- An upright near the tail of a small quadcopter that props the upper frame over the lower one, next to a joint in the upper frame.
- Measured from the centre line, on top of the lower plate, in mm.
- Lower plate: a circuit board 2 thick, with round-ended slots 7.6 x 1.7 at x ±24.
- Upper frame: underside at 20, set by metal posts. A joint plate 32 wide and 1.5 thick hangs under its middle, with slots 7.6 x 1.7 at x ±6.
- Wires already in place run fore and aft beneath: four of 1.8 diameter at x ±3.3 and ±9.8, and thin signal wires up to 11.6 high. The part is fitted after them, from above.
- At worst the 25 N of a hard landing passes through it.
- 1,500 a year.

It stands on a live circuit board, so I use an insulator: 1.5 mm phenolic laminate, drilled and routed flat. Two broad feet carry 25 N with ease.

Because the wires are there first, the plate is open below. An arch 24 mm wide and 12 mm high drops over them, and a 5 mm strip above it ties the two sides together.

The outer shoulders are 20.1 mm high against 20 mm posts, so the frame screws pinch the plate and it can't buzz. Its middle is cut down to 17 mm to clear the joint plate, and two 4.4 mm tabs rise through that plate's slots, stopping 0.1 mm short of the deck. The lower tabs are 6.5 mm wide and locate the part; round reliefs at their roots let the feet sit flat. A 5 x 8 mm window lightens each side.

The part in FreeCAD (millimetres):

```python
"""Bulkhead. Lies flat; y is the height above the power board."""

import FreeCAD as App
import Part
from FreeCAD import Vector

BOARD_T = 2
DECK_GAP = 20
THIN_T = 1.5  # the bulkhead, and the splice (the joint plate) above it
FINE_R = 0.8
SPLICE_L = 32
TAB_W = 4.4
PINCH = 0.1  # the shoulders are this much higher than the standoffs, so that the frame screws clamp them
KEY_W = 6.5  # the lower tabs fill their round-ended slots and locate the plate
BULKHEAD_HALF = 31.5
BULKHEAD_TAB_X = 24
BULKHEAD_SIDE_X = 22
BULKHEAD_TOP_TAB_X = 6  # the upper tabs stand in the rear splice
ARCH_W, ARCH_H = 24, 12  # drops over the wires of the rear speed controllers


def both_sides(half):
    """The points of the +x half, then their mirror images in the order that closes an outline."""
    return [*half, *[(-x, y) for x, y in reversed(half) if x]]


def tab(x, y, length, width):
    """The four corners of a tab on a level edge, toward +x."""
    return [(x - width / 2, y), (x - width / 2, y + length), (x + width / 2, y + length), (x + width / 2, y)]


def key_corners(points, x, y):
    """The roots of the two lower tabs, which are relieved instead of rounded."""
    return [p for p in points if abs(p[1] - y) < 0.01 and abs(abs(p[0]) - x) < KEY_W / 2 + 0.01]


def rounded(before, corner, after):
    """Start, middle and end of the arc that rounds a square corner."""
    u = (before - corner).normalize() * FINE_R
    v = (after - corner).normalize() * FINE_R
    return corner + u, corner + (u + v) * (1 - 0.5 ** 0.5), corner + v


def relieved(before, corner, after):
    """Start, middle and end of the half circle cut into the level edge beside a tab's root."""
    start = end = corner
    if abs(before.y - corner.y) < 0.01:
        start = corner + (before - corner).normalize() * (2 * FINE_R)
    else:
        end = corner + (after - corner).normalize() * (2 * FINE_R)
    return start, (start + end) * 0.5 + Vector(0, FINE_R, 0), end


def plate_from(points, relief_points=()):
    """A plate with the given outline, its corners rounded or relieved."""
    corners = [Vector(x, y, 0) for x, y in points]
    arcs = []
    for i, point in enumerate(points):
        shape_corner = relieved if point in relief_points else rounded
        arcs.append(shape_corner(corners[i - 1], corners[i], corners[(i + 1) % len(corners)]))
    edges = []
    for i, (start, middle, end) in enumerate(arcs):
        edges.append(Part.Arc(start, middle, end).toShape())
        edges.append(Part.LineSegment(end, arcs[(i + 1) % len(arcs)][0]).toShape())
    return Part.Face(Part.Wire(edges)).extrude(Vector(0, 0, THIN_T))


foot, head = -PINCH / 2, DECK_GAP + PINCH / 2
notch_x, notch_y = SPLICE_L / 2 + 1, DECK_GAP - 2 * THIN_T  # clears the splice
half = [(ARCH_W / 2, ARCH_H), (ARCH_W / 2, foot), *tab(BULKHEAD_TAB_X, foot, -BOARD_T - foot, KEY_W), (BULKHEAD_HALF, foot), (BULKHEAD_HALF, head), (notch_x, head), (notch_x, notch_y),
        *tab(BULKHEAD_TOP_TAB_X, notch_y, 2 * THIN_T - PINCH, TAB_W)[::-1]]
plan = both_sides(half)
plate = plate_from(plan, key_corners(plan, BULKHEAD_TAB_X, foot))
for x, y in both_sides([(BULKHEAD_SIDE_X, 8.5)]):
    window = [(x - 2.5, y - 4), (x + 2.5, y - 4), (x + 2.5, y + 4), (x - 2.5, y + 4)]
    plate = plate.cut(plate_from(window))

result = plate
Part.show(result)
```
